Behind the rubber switch edge of a driverless truck's rear bumper there must be a firm wall, which also carries two thin side arms forward along the truck. Measured from its own rear edge, the 6 mm deck plate above it ends 516 mm forward at its sides, and 563 mm forward inside the arms; it is 1,306 mm wide with corners of 73 mm radius, and its underside is 88 mm above the floor. The glued edge follows the deck's outline from 70 to 94 mm above the floor, and the arms, 0.7 kg each, run from 516 to 991 mm with their 3 mm skirts, which end at 943 mm, having their inner faces 1,306 mm apart and their lower edges at 64 mm; the truck shakes over floor joints and brushes pallets, and 150 bumpers are built a year.

The rubber edge switches reliably only if what lies behind it doesn't give. A single U of 8 mm S355 therefore follows the deck's outline, 1,306 mm wide outside with 73 mm corners, flush with the deck's edge. Edge and deck thus share one smooth face for the glue.

The strip is 24 mm high. It fills the space from the deck's underside at 88 mm down to the arms' lower edge at 64 mm, and adds nothing below them.

Its sides run on for 938 mm from the rear face. That is 422 mm past the deck's end, behind the arms' skirts. The thin arms are welded along it and needn't hang from their rear ends alone.

It is laser-cut as a straight strip, rolled at its two corners and welded under the deck. This needs no tool of its own, and the U has no joint at the corners, where knocks land.

The part in build123d (millimetres):

```python
"""Bumper rim. x runs forward, with the deck's rear edge at -1748; z runs up from the rim's lower edge, 64 above the floor."""

from math import radians, sin, tan
from build123d import *

BUMPER_X = -1765
BUMPER_Y = 670
BUMPER_R = 90
BUMPER_TOP = 94
BUMPER_T = 6
EDGE_T = 17
ARM_X = (-1232, -757)
ARM_EAR = 48
RIM_T, RIM_FOOT = 8, 64  # the rim runs on behind each arm and carries it


def rounded_edges(corners, closed=True):
    """Lines and arcs through corners (u, v), or (u, v, radius) where one is rounded."""
    points, runs = [Vector(*c[:2]) for c in corners], []
    for k, (p, c) in enumerate(zip(points, corners)):
        if len(c) > 2 and c[2]:
            a, b = (points[k - 1] - p).normalized(), (points[(k + 1) % len(points)] - p).normalized()
            half = radians(a.get_angle(b)) / 2
            runs.append((p + a * (c[2] / tan(half)), p + (a + b).normalized() * (c[2] / sin(half) - c[2]), p + b * (c[2] / tan(half))))
        else:
            runs.append((p,))
    edges = []
    for run, after in zip(runs, runs[1:] + (runs[:1] if closed else [])):
        if len(run) > 1:
            edges.append(Edge.make_three_point_arc(*run))
        if (after[0] - run[-1]).length > 1e-6:
            edges.append(Edge.make_line(run[-1], after[0]))
    return edges


def outline(*corners):
    return Face(Wire(rounded_edges(corners)))


def shifted(points, by, closed=False):
    """The corners of a path that runs a distance to the left of the given one."""
    line, out = [Vector(*p[:2]) for p in points], []
    for k, p in enumerate(line):
        a = (p - line[k - 1] if k or closed else line[1] - p).normalized()
        b = (line[(k + 1) % len(line)] - p).normalized() if k < len(line) - 1 or closed else a
        q = p + Vector(-a.Y - b.Y, a.X + b.X) * (by / (1 + a.dot(b)))
        out.append((q.X, q.Y, a.cross(b).Z > 0))
    return out


def strip(t, *path):
    """The section of a bent sheet: its face follows path, with (u, v, inner radius) at each bend, and its metal lies to the left."""
    near, far = [], []
    for corner, (u, v, turns_left) in zip(path, shifted(path, t)):
        r = corner[2] if len(corner) > 2 else 0
        near.append((*corner[:2], r and r + t * turns_left))
        far.append((u, v, r and r + t * (not turns_left)))
    return outline(*near, *far[::-1])


def pad(faces, depth, plane=Plane.XY, mode=Mode.ADD):
    """Extrudes one sketch face or several from a plane; a negative depth goes against its normal."""
    faces = faces if isinstance(faces, list) else [faces]
    add([Solid.extrude(plane * f, plane.z_dir * depth) for f in faces], mode=mode)


RIM_X, RIM_Y, RIM_R = BUMPER_X + EDGE_T, BUMPER_Y - EDGE_T, BUMPER_R - EDGE_T


def round_the_back(t, x, y, r, end):
    return strip(t, (end, y), (x, y, r - t), (x, -y, r - t), (end, -y))


with BuildPart() as p:
    pad(round_the_back(RIM_T, RIM_X, RIM_Y, RIM_R, ARM_X[1] - ARM_EAR - 5), BUMPER_TOP - BUMPER_T - RIM_FOOT)

result = p.part
```
